In the rotating wrist of a prosthetic arm, a 25 × 37 × 10 mm bearing carries the hand. Its outer ring sits in an aluminium collar and must be held in from the hand's side, removably.

Take the exposed face of the outer ring as z = 0, positive toward the hand. The outer ring spans 28.9 to 37 mm in diameter. The collar has an M40 × 1 thread from z = 2.5 to its rim at 7.5, with a 40.6 mm relief below the thread. The turning coupling, 28.6 mm across, passes through the middle, and the hand's flange starts at z = 16.

A pull on the hand may reach 100 N. The wrist is opened for service now and then. Quantity: two yearly.

An externally threaded ring uses the collar's thread and leaves the centre open. It is turned in brass, which does not gall in an aluminium thread that is opened again and again.

The ring is 7 mm long. Its M40 × 1 thread covers z = 2 to 7, so it ends 0.5 mm below the collar's rim. Below it a plain nose, 36.6 mm across, reaches down to the bearing and presses on the outer ring alone. The 31 mm bore clears the turning coupling by 1.2 mm all round.

There is no room for a hexagon, so two blind holes, 1.8 mm wide and 2.5 mm deep, take a pin spanner. They stand on a 34.6 mm circle, between bore and thread. The 100 N pull is small for a thread of this size.

The part in build123d (millimetres):

```python
"""Wrist retaining ring. Z points toward the hand; the bearing's exposed face, z = 0 in the brief, lies at z = -6 here."""

from collections import namedtuple
from math import cos, radians, sin, tan
from build123d import *

Z = Vector(0, 0, 1)
CUT = Mode.SUBTRACT


def polar(radius, angle, centre=(0, 0)):
    return centre[0] + radius * cos(radians(angle)), centre[1] + radius * sin(radians(angle))


def outline(plane, corners):
    """A closed outline; a third number rounds its corner."""
    with BuildSketch() as sketch:
        with BuildLine():
            Polyline([c[:2] for c in corners], close=True)
        make_face()
        for corner in corners:
            if len(corner) > 2:
                fillet(sketch.vertices().sort_by_distance((*corner[:2], 0))[0], corner[2])
    face = sketch.face()
    return plane * (face if face.normal_at().Z > 0 else -face)


def profile(*corners):
    """The (radius, z) outline of a turned piece; a third number chamfers its corner."""
    points = []
    for before, corner, after in zip(corners[-1:] + corners, corners, corners[1:] + corners):
        here = Vector(corner[:2])
        ends = [here + (Vector(other[:2]) - here).normalized() * corner[2] for other in (before, after)] if len(corner) > 2 else [here]
        points += [(round(p.X, 3), round(p.Y, 3)) for p in ends]
    return points


PITCH = {2: 0.4, 2.5: 0.45, 3: 0.5, 4: 0.7, 5: 0.8, 14: 1}
LEAD_IN = 0.3
DRILL_POINT = 140
Hole = namedtuple("Hole", "at way d depth kind")


def circle_of(count, radius, z, start=0):
    return [(*polar(radius, start + 360 * k / count), z) for k in range(count)]


def holes(kind, points, way, d, depth):
    """kind: thru, flat (flat floor), seat (bored, flat floor), ream, tap (through), blind (tapped), sink (90 degrees). Seats and reamed holes have a lead-in."""
    return [Hole(Vector(p), way, d, depth, kind) for p in points]


def pilot_depth(hole):
    """How deep the tap drill goes in a blind thread."""
    return hole.depth + 1.6 * PITCH[hole.d]


def cut_holes(*lists):
    for kinds in (("flat", "seat", "sink"), ("thru", "ream", "tap", "blind")):
        tools = []
        for hole in (h for one in lists for h in one if h.kind in kinds):
            r, core = hole.d / 2, (hole.d - PITCH.get(hole.d, 0)) / 2
            if hole.kind == "sink":
                side = [(r, 0), (0, r)]
            elif hole.kind == "blind":
                side = [(r, 0), (r, hole.depth), (core, hole.depth), (core, pilot_depth(hole)), (0, pilot_depth(hole) + core / tan(radians(DRILL_POINT / 2)))]
            else:
                side = [*([(r + LEAD_IN, 0), (r, LEAD_IN)] if hole.kind in ("seat", "ream") else [(r, 0)]), (r, hole.depth), (0, hole.depth)]
            tools.append(Plane(hole.at, z_dir=hole.way) * Solid.revolve(Face(Wire.make_polygon([(u, 0, v) for u, v in [(0, 0), *side]])), 360, Axis.Z))
        if tools:
            add(tools, mode=CUT)


BEARING_3805 = (25, 37, 10)


def make_turned(corners, *lists_of_holes):
    with BuildPart() as piece:
        revolve(outline(Plane.XZ, corners), Axis.Z)
        cut_holes(*lists_of_holes)
    return piece.part


WRIST_BEARING_AT = -16
LOCK_THREAD_R = 20
RETAINING_RING = profile((15.5, 1), (LOCK_THREAD_R, 1, 0.6), (LOCK_THREAD_R, -4, 0.6), (18.3, -4), (18.3, WRIST_BEARING_AT + BEARING_3805[2]), (15.5, WRIST_BEARING_AT + BEARING_3805[2]))
RETAINING_RING_HOLES = holes("flat", circle_of(2, 17.3, 1), -Z, 1.8, 2.5)

result = make_turned(RETAINING_RING, RETAINING_RING_HOLES)
```
